- Wheel body between a drive shaft and a rubber tyre on a classroom robot car.
- Datum: middle of the tyre's width; z points outward along the axle.
- Shaft: plastic, 5.4 mm with flats 3.7 mm apart, slightly tapered. Its end is at z -8.6, its flats begin at z -16.6.
- Frame sheet: outer face at z -16.5. Two bolt heads on it reach z -14.1, 21.8 mm from the axle.
- Tyre: 26 mm wide, hollow; bead bores 49.8 mm, to be stretched about 3 %. The hollow between the beads is 21.8 mm wide.
- Load up to 3.5 N; torque 0.11 N m at stall.
- Pushed on and pulled off by hand, yet mustn't work loose.
- 6,000 a year.

For the tyre I need a 51.4 mm seat, 26 mm wide. A raised band 21.6 mm wide fills the hollow between the beads and keeps the tyre from walking off sideways. The ABS wall is about 2 mm thick under the beads and 3 mm under the band, and the mould parts round the band's middle.

The hub reaches in to z -15.5, 1 mm from the frame, and takes 6.9 mm of shaft. The rim's edge stays at z -13, clear of the bolt heads.

A tight slot would vary too much between two mouldings. So the slot slides on with 0.06 mm play and carries the torque on its flats, while four small V ribs bite 0.09 mm each and are crushed. I expect about 50 N to push on or pull off, still to be tested.

Five spokes, 2.1 mm thick with a rib behind each, join hub and rim near the outer face.

The model, in build123d:

```python
"""Rim."""

from math import cos, radians, sin, tan
from build123d import *

DRAFT = 1
FIT_DRAFT = 0.5  # on shafts and in their bores
LEAD_IN = 0.3
ROOT_R = 0.5
SHAFT_D = 5.4
SHAFT_FLATS = 3.7
FLAT_L = 8
TYRE_W = 26
RIM_R, RIM_BORE_R, BAND_R, BAND_HALF, LIP_R = 25.7, 23.6, 26.6, 10.8, 22.8
SPOKES, SPOKE_Z, WINDOW_R, WINDOW_ANGLE = 5, (9.8, 11.9), (10.6, 22.2), 28.5
DISH_R, DISH_Z, CAP_R, CAP_Z = 8.8, 7.7, 5, 10.9
HUB_R, HUB_END, HUB_CORE_R, SOCKET_L = 4.6, -15.5, 1.5, 6.9
RIB_T, RIB_Z = 1.4, 3
HUB_PLAY, CRUSH_W, CRUSH_BITE, CRUSH_PITCH = 0.06, 0.6, 0.09, 2  # the hub slides on the shaft, and only four V ribs are crushed on the flats: about 50 N on and off


def polar(radius, angle):
    return radius * cos(angle), radius * sin(angle)


def flatted(diameter, flats):
    """A circle with two flats square to Y."""
    with BuildSketch() as outline:
        Circle(diameter / 2)
        Rectangle(2 * diameter, flats, mode=Mode.INTERSECT)
    return outline.sketch


def journal_d(from_flats):
    """The output shaft thickens by its draft from the flats toward the gear."""
    return SHAFT_D + 2 * from_flats * tan(radians(FIT_DRAFT))


half, (web, face), (apex, outer) = TYRE_W / 2, SPOKE_Z, WINDOW_R
with BuildPart() as rim:
    with BuildSketch(Plane.XZ) as section:
        barrel = [(RIM_R, half), (RIM_R + 0.05, BAND_HALF), (BAND_R, BAND_HALF)]
        Polygon(
            (0, face), (0, CAP_Z - 2), (HUB_CORE_R - 0.2, CAP_Z - 2), (HUB_CORE_R + 0.1, HUB_END), (HUB_R - LEAD_IN, HUB_END), (HUB_R, HUB_END + LEAD_IN),
            (HUB_R + 0.3, DISH_Z - 2), (DISH_R + 0.8, DISH_Z - 2), (DISH_R + 1.6, web), (RIM_BORE_R, web), (RIM_BORE_R + 0.35, -half),
            *[(r, -z) for r, z in barrel], (BAND_R + 0.15, 0), *barrel[::-1], (LIP_R + 0.6, half), (LIP_R, face), align=None,
        )
        fillet(section.vertices().filter_by(lambda v: v.Y > 0 and 0 < v.X < RIM_R), ROOT_R)
    revolve(axis=Axis.Z)
    with BuildSketch(Plane.XY.offset(web + 0.5)):
        with PolarLocations((HUB_R + RIM_BORE_R) / 2, SPOKES, start_angle=90):
            Rectangle(RIM_BORE_R - HUB_R + 2, RIB_T)
    extrude(amount=RIB_Z - web - 0.5, taper=DRAFT)
    with BuildSketch(Plane.XZ) as dish:
        Polygon((0, CAP_Z), (CAP_R - 0.4, CAP_Z), (CAP_R, DISH_Z), (DISH_R - 1, DISH_Z), (DISH_R, face), (DISH_R, half), (0, half), align=None)
        fillet(dish.vertices().filter_by(lambda v: v.X > 0 and v.Y < face - 0.5), 2 * ROOT_R)
    revolve(axis=Axis.Z, mode=Mode.SUBTRACT)
    with BuildSketch(mode=Mode.PRIVATE) as window:
        with BuildLine():
            corners = [polar(outer, radians(side * WINDOW_ANGLE)) for side in (-1, 1)]
            Polyline(corners[0], (apex, 0), corners[1])
            ThreePointArc(corners[0], (outer, 0), corners[1])
        make_face()
        fillet(window.vertices(), 1.4)
    with BuildSketch(Plane.XY.offset(face)):
        with PolarLocations(0, SPOKES, start_angle=-90):
            add(window.sketch)
    extrude(amount=web - face - 0.1, taper=10, mode=Mode.SUBTRACT)
    thinner = SHAFT_D - journal_d(SOCKET_L - FLAT_L)
    socket = flatted(SHAFT_D - thinner + HUB_PLAY, SHAFT_FLATS - thinner + HUB_PLAY)
    extrude(Plane.XY.offset(HUB_END) * socket, amount=SOCKET_L, taper=FIT_DRAFT, mode=Mode.SUBTRACT)
    chamfer(rim.faces().sort_by(Axis.Z)[0].inner_wires()[0].edges(), LEAD_IN)
    with BuildSketch(Plane.XY.offset(HUB_END + 2 * LEAD_IN)):
        flats = SHAFT_FLATS - SHAFT_D + journal_d(SOCKET_L - FLAT_L - 2 * LEAD_IN)
        with GridLocations(CRUSH_PITCH, flats + CRUSH_W - 2 * CRUSH_BITE, 2, 2):
            RegularPolygon(CRUSH_W / 2, 4)
    extrude(amount=SOCKET_L - 2 * LEAD_IN, taper=-FIT_DRAFT)

result = rim.part
```
